Base plate of a small two-wheeled maze robot with a suction fan; 150 a year. Datum: floor under the centre, x along the axle, z up, in mm.

- Gearmotors: axes at z 13, cans 12 round with flats 10 apart, gearbox faces at x ±47, bodies 24.2 long. No side play.
- Motor clamps, 13 x 28, seat at z 15 and push down with about 65 N; M3 screws at (±27.5, ±10).
- Wheels: 26 diameter, x 36 to 57, with an 18 cup open inward as far as x 49.5.
- Fan: 40 square, standing at z 8, M3 holes 32 apart. A 38 collar with a 3 wide key hangs under it; its 45 degree head, carried on to z 8, would be 40 across.
- Castor spigots: 10.8 diameter at y ±44.3; 40 N upward at the rear one, y 44.3.
- M3 posts at (±20, -38) and (±29.5, 40.5).
- Three floor sensor leads, 0.9 thick, rise side by side at y -30.4.
- Everything turns within a 130 circle.

The motors must sit square and the underside must clear the floor, so I print plate and motor saddles as one piece in PETG. It lies on its flat underside and needs no mould.

The plate is 2.5 thick and 110 across, with 27 wide notches for the wheels. Each can lies in a 60 degree vee that touches only its round sides; the floor is 0.4 lower, so the flat never bears. A step inside and a lip outside stand 24.6 apart and give the motor 0.4 of end play. The lip sits on a 7 wide tongue that runs into the wheel's cup and stops 0.8 short of its floor.

Clamp nuts slide in from the wheel's side. Two thin steps above each slot let the printer bridge it round the screw hole.

The rear castor hole is the weak place. As a plain beam between the posts, with a section 19.8 wide, the plate sees about 29 MPa at 40 N. So the 8 hole for the floor sensor's leads, at y -28, has no twin at y 28: that would narrow the section to 11.8 and give about 48 MPa, near the plastic's strength, with no margin. This still needs a press test.

CAD program (CadQuery, mm):

```python
"""Lower deck. Here z = 0 is its underside, 5.5 above the floor."""

import math
import cadquery as cq

DECK_D = 110
DECK_T = 2.5
DECK_FLAT_Y = 51  # flat at the rear
DECK_EDGE = 0.3  # chamfer round the rim
DECK_CORNER_R = 2
NOTCH_W, NOTCH_X = 27, 34  # wheel notches
POSTS = [(20, -38), (-20, -38), (29.5, 40.5), (-29.5, 40.5)]
M3_CLEAR = 3.4
FLOOR_HOLE_D, FLOOR_HOLE_Y = 8, -28  # for the floor sensor's leads; none at the rear, where the castor's load needs the width
TYRE_D = 26
MOTOR_W, MOTOR_H, GEARBOX_L, CAN_L = 12, 10, 9, 15
BRUSH_CAP = 0.2  # stands out of the can's end
MOTOR_FACE_X = 47
AXLE_Z = TYRE_D / 2
LOWER_TOP = AXLE_Z - MOTOR_H / 2
LOWER_Z = LOWER_TOP - DECK_T
SADDLE_X0, SADDLE_W, SADDLE_H, SADDLE_R = 21, 28, 7, 2.5
SADDLE_L, SADDLE_X = NOTCH_X - SADDLE_X0, (NOTCH_X + SADDLE_X0) / 2
CAN_END_X = MOTOR_FACE_X - GEARBOX_L - CAN_L
CAN_PLAY, CAN_STOP_H = 0.15, 2
VEE_ANGLE, VEE_RELIEF = 60, 0.4  # the can's round sides lie in a vee, and its lower flat stays clear of the floor
TONGUE_W, TONGUE_LIP, END_PLAY = 7, 1.5, 0.2  # a tongue runs into the hub's cup, and its lip stops the gearbox's face
TONGUE_END = MOTOR_FACE_X + END_PLAY + TONGUE_LIP
CAN_STOP_X = CAN_END_X - BRUSH_CAP - END_PLAY  # the gearmotor drops in between stop and lip with play at both ends
LEAD_IN = 0.5
CLAMP_PITCH = 20
CLAMPS = [(0, CLAMP_PITCH / 2), (0, -CLAMP_PITCH / 2)]
NUT_SLOT_W, NUT_SLOT_H, NUT_SLOT_Z, LAYER = 5.8, 2.8, 2, 0.18
CASTOR_Y = 44.3
CUP_HOLE = 11.2
FAN_S = 40
FAN_PITCH = 32
FAN_SCREWS = [(sx * FAN_PITCH / 2, sy * FAN_PITCH / 2) for sx in (1, -1) for sy in (-1, 1)]
FAN_PLAY = 0.25  # between the flange and the pads that clock it
COLLAR_D = 38
COLLAR_HEAD_D, COLLAR_PLAY, COLLAR_KEY_W = 40, 0.2, 3  # its head lies in a countersink of the deck, under the fan, and a key keeps it from turning
UP = (True, True, False)


def vee_section():
    """The seat for the can, about its axis: two flanks that touch its round sides, under upright walls."""
    half, wall, floor = math.radians(VEE_ANGLE / 2), MOTOR_W / 2 + CAN_PLAY, -MOTOR_H / 2 - VEE_RELIEF
    apex = -MOTOR_W / 2 / math.sin(half)
    foot, knee = (floor - apex) * math.tan(half), apex + wall / math.tan(half)
    return [(foot, floor), (wall, knee), (wall, MOTOR_H), (-wall, MOTOR_H), (-wall, knee), (-foot, floor)]


seat = (
    cq.Workplane("YZ", origin=(CAN_STOP_X, 0, AXLE_Z - LOWER_Z))
    .polyline(vee_section())
    .close()
    .extrude(MOTOR_FACE_X + END_PLAY - CAN_STOP_X)
)

# pad that clocks the fan
pad = (
    cq.Workplane(origin=(FAN_S / 2 + FAN_PLAY, 0, DECK_T))
    .box(SADDLE_X0 - FAN_S / 2, SADDLE_W - 2 * SADDLE_R, CAN_STOP_H, centered=(False, True, False))
    .edges("|Y and <X and >Z")
    .chamfer(LEAD_IN)
)
# leaves a stop under the motor's tags
channel = cq.Workplane(origin=(SADDLE_X, 0, DECK_T + CAN_STOP_H)).box(
    2 * (CAN_END_X - SADDLE_X0) + SADDLE_L, MOTOR_W + 2 * CAN_PLAY, SADDLE_H, centered=UP
)
# the nuts slide in from the wheel's side
nut_slots = (
    cq.Workplane(origin=(SADDLE_X, 0, DECK_T + NUT_SLOT_Z))
    .pushPoints(CLAMPS)
    .polygon(6, NUT_SLOT_W / math.cos(math.pi / 6))
    .extrude(NUT_SLOT_H)
    .pushPoints(CLAMPS)
    .box(SADDLE_L, NUT_SLOT_W, NUT_SLOT_H, centered=(False, True, False))
)
clamp_holes = (
    cq.Workplane(origin=(SADDLE_X, 0, DECK_T))
    .pushPoints(CLAMPS)
    .circle(M3_CLEAR / 2)
    .extrude(SADDLE_H)
)
# two steps let the printer bridge the slot beside the hole
bridge_steps = (
    cq.Workplane(origin=(SADDLE_X, 0, DECK_T + NUT_SLOT_Z + NUT_SLOT_H))
    .pushPoints(CLAMPS)
    .box(M3_CLEAR, NUT_SLOT_W, LAYER, centered=UP)
    .pushPoints(CLAMPS)
    .box(M3_CLEAR, M3_CLEAR, 2 * LAYER, centered=UP)
)
saddle = (
    cq.Workplane(origin=(SADDLE_X, 0, DECK_T))
    .box(SADDLE_L, SADDLE_W, SADDLE_H, centered=UP)
    .edges("|Z")
    .fillet(SADDLE_R)
    .union(pad)
    .cut(channel)
    .edges("|X and >Z")
    .filter(lambda e: abs(e.Center().y) < CLAMP_PITCH / 2)
    .chamfer(LEAD_IN)
    .cut(nut_slots)
    .cut(clamp_holes)
    .cut(bridge_steps)
)

lip = (
    cq.Workplane(origin=(TONGUE_END - TONGUE_LIP, 0, DECK_T))
    .box(TONGUE_LIP, TONGUE_W, TONGUE_LIP, centered=(False, True, False))
    .edges("|Y and <X and >Z")
    .chamfer(LEAD_IN)
)

deck = (
    cq.Workplane()
    .circle(DECK_D / 2)
    .extrude(DECK_T)
    .pushPoints([(0, DECK_FLAT_Y + DECK_D / 2)])
    .rect(DECK_D, DECK_D)
    .cutBlind(DECK_T)
    .pushPoints([(NOTCH_X + DECK_D / 2, 0), (-NOTCH_X - DECK_D / 2, 0)])
    .rect(DECK_D, NOTCH_W)
    .cutBlind(DECK_T)
    .edges("|Z")
    .filter(lambda e: abs(e.Center().x) > NOTCH_X + 1)
    .fillet(DECK_CORNER_R)
    .union(cq.Workplane().box(2 * TONGUE_END, TONGUE_W, DECK_T, centered=UP))
    .faces("<Z")
    .edges()
    .chamfer(DECK_EDGE)
)
deck = (
    deck.faces(">Z")
    .workplane(origin=(0, 0, DECK_T))
    # seat for the collar
    .cskHole(COLLAR_D + 2 * COLLAR_PLAY, COLLAR_HEAD_D, 90, depth=DECK_T)
    .pushPoints([(0, COLLAR_HEAD_D / 4)])
    .rect(COLLAR_KEY_W + 2 * COLLAR_PLAY, COLLAR_HEAD_D / 2)
    .cutBlind(-DECK_T)
    .pushPoints(POSTS + FAN_SCREWS)
    .hole(M3_CLEAR)
    .pushPoints([(0, FLOOR_HOLE_Y)])
    .hole(FLOOR_HOLE_D)
    .pushPoints([(0, CASTOR_Y), (0, -CASTOR_Y)])
    .hole(CUP_HOLE)
)
for angle in (0, 180):
    deck = (
        deck.union(saddle.rotate((0, 0, 0), (0, 0, 1), angle))
        .union(lip.rotate((0, 0, 0), (0, 0, 1), angle))
        .cut(seat.rotate((0, 0, 0), (0, 0, 1), angle))
    )

result = deck
```
